Needed: 5,000 lids a year to close the air valve of a solvent bottle and give it a female Luer lock inlet to ISO 80369-7 (6% taper, 4.3 mm mouth, at least 7.5 mm deep, 7.8 mm over the lugs). The lid sits permanently in a polypropylene V0 housing, in a seat 17 mm across and 1.8 mm deep; a 15 mm filter disc lies 0.8 mm below the seat's floor and must get air over its middle 10.4 mm. A tag 1.2 mm thick, with a springy 5.24 mm eye, snaps on from the side below the Luer lugs with some 30 N and has to swivel there.

The lid is moulded in the housing's V0 polypropylene, so it can be welded in. A 16.8 mm pilot centres it, and a rim 0.2 mm larger than the seat a side melts to make the joint.

Under the roof a chamber 13.8 mm wide at its mouth spreads the air over the filter's working area. The neck rises 11.6 mm from the seat. That gives the Luer taper 8.9 mm of depth and leaves room below the lugs for the tag.

The tag's groove is 5.4 mm across and 1.45 mm high: the eye grips it lightly, and 0.25 mm of height lets it swivel. The wall between groove and taper is thinnest here, 0.73 mm. Two side jaws form the neck, lugs and groove, and a pin forms the taper.

CAD program (build123d, mm):

```python
"""Valve lid."""

from math import radians, tan
from build123d import *

DRAFT = tan(radians(1))
VALVE_H = 32.5
LID_SEAT_R = 8.5
LID_Z = 30.7
PILOT_PLAY, WELD_LAP, WELD_Z = 0.1, 0.2, 0.8  # shear joint: the lap melts in the weld
LID_STEP_R, LID_STEP_Z, LID_TOP_R, LID_H, LID_WALL = 8, 2.4, 7, 4, 1.3
LID_BORE_R, LID_ROOF_R = 6.9, 6.2
NECK_R, NECK_TOP = 3.05, 11.6
WAIST_R, WAIST_H = 2.7, 1.45  # groove for the tag clip
LUER_D, LUER_TAPER, LUG_D, LUG_W, LUG_ROOT, LUG_CREST, LUG_LEAD = 4.3, 0.06, 7.8, 4.4, 1.2, 0.4, 5


def turned(*outline, arc=360):
    """A solid of revolution about Z from corners (r, z) or (r, z, fillet); part of a turn is centred on +X."""
    with BuildPart() as solid:
        with BuildSketch(Plane.XZ.rotated((0, 0, -arc / 2))) as section:
            Polygon(*[corner[:2] for corner in outline], align=None)
            for r, z, radius in (corner for corner in outline if len(corner) == 3):
                fillet(section.vertices().sort_by_distance((r, z))[0], radius)
        revolve(axis=Axis.Z, revolution_arc=arc)
    return solid.part


def shear_joint(seat_r, depth):
    """(radius, z) corners up the rim of a piece that is welded into a seat: pilot, lead-in and lap."""
    return [(seat_r - PILOT_PLAY, 0), (seat_r - PILOT_PLAY, WELD_Z - WELD_LAP - PILOT_PLAY), (seat_r + WELD_LAP, WELD_Z),
            (seat_r + WELD_LAP - DRAFT * (depth - WELD_Z), depth)]


def luer_lug():
    """A short piece of the right-handed two-start lock thread, on +X."""
    drop = LUG_LEAD / 6
    with BuildPart() as lug:
        with BuildLine():
            Helix(LUG_LEAD, 2 * drop, NECK_R)
        with BuildSketch(Plane.XZ):
            Polygon((NECK_R - 0.1, -LUG_ROOT / 2), (LUG_D / 2, -LUG_CREST / 2), (LUG_D / 2, LUG_CREST / 2),
                    (NECK_R - 0.1, LUG_ROOT / 2), align=None)
        thread = sweep(is_frenet=True, mode=Mode.PRIVATE)
        add(Location((0, 0, NECK_TOP - 2 * drop - LUG_CREST / 2), (0, 0, -60)) * thread)
        Box(2 * LUG_D, LUG_W, 2 * NECK_TOP, mode=Mode.INTERSECT)
    return lug.part


roof_z = LID_H - LID_WALL
with BuildPart() as lid:
    add(turned((LID_BORE_R, 0), *shear_joint(LID_SEAT_R, VALVE_H - LID_Z),
               (LID_STEP_R, VALVE_H - LID_Z), (LID_STEP_R, LID_STEP_Z), (LID_TOP_R, LID_H), (WAIST_R, LID_H),
               (WAIST_R, LID_H + WAIST_H), (NECK_R, LID_H + WAIST_H), (NECK_R, NECK_TOP),
               (LUER_D / 2, NECK_TOP), ((LUER_D - LUER_TAPER * (NECK_TOP - roof_z)) / 2, roof_z),
               (LID_ROOF_R, roof_z, 0.8)))
    with PolarLocations(0, 2):
        add(luer_lug())

result = lid.part
```
